Each of a shaker's three crank shafts drives the platform with a pin 1.5 mm off its axis, at up to 1,500 rpm. Your part balances that pull: it must supply about 1,000 g mm on the side opposite the pin. The shaft is 13.95 mm across here. On the pin's side it has a flat 6 mm from the axis and 4.4 mm high, and the middle of that flat is the datum. A pulley ends 7 mm below it and the platform passes 8 mm above. A pipe circling with the platform comes within 29 mm of one axis, fixed parts within 34 mm. The neighbouring shafts are 65 mm away and carry the same part, turning in step. The part goes on from above and has to hold its angle and its height. Dry, indoor air. With three per machine we need 6,000 a year.

A half disc puts its mass where it counts. Steel of 12 mm fits the 15 mm of height with 1 mm free below and 2 mm above.

With an outer radius of 26 mm and a 24 mm hub round the shaft, the unbalance is 2/3 x (26³ - 12³) x 12 mm x 0.00785 g/mm³ = 995 g mm. In aluminium the same shape would give about 340. Two neighbours at full reach take 52 of the 65 mm between shafts, and 3 mm stay free to the pipe.

The outline is flat, so it is cut by laser from mild steel plate. The 14 mm bore is finished afterwards, as a laser edge is too rough for a fit.

An M4 set screw goes in through the hub at mid-height and bears on the shaft's flat. The flat is hardly higher than the screw is thick, so one screw fixes both angle and height. At top speed the weight pulls with 25 N, which presses the screw against the flat.

CAD program (build123d, mm):

```python
"""Counterweight. z = 0 is its underside, 6 mm below the middle of the shaft's flat; flat and pin lie toward +x."""

from build123d import *

HUB_BORE = 14
HUB_D = 24
WEIGHT_T = 12
WEIGHT_R = 26
UPWARD = (Align.CENTER, Align.CENTER, Align.MIN)


def weight_outline():
    with BuildSketch() as sketch:
        Circle(WEIGHT_R)
        Rectangle(WEIGHT_R, 2 * WEIGHT_R, align=(Align.MAX, Align.CENTER), mode=Mode.INTERSECT)
        Circle(HUB_D / 2)
        fillet([v for v in sketch.vertices() if abs(v.X) < 0.01], 2)
    return sketch.sketch


with BuildPart() as weight:
    extrude(weight_outline(), amount=WEIGHT_T)
    Hole(HUB_BORE / 2)
    with Locations(Plane.YZ), Locations((0, WEIGHT_T / 2)):
        Cylinder(2, HUB_D, align=UPWARD, mode=Mode.SUBTRACT)

result = weight.part
```
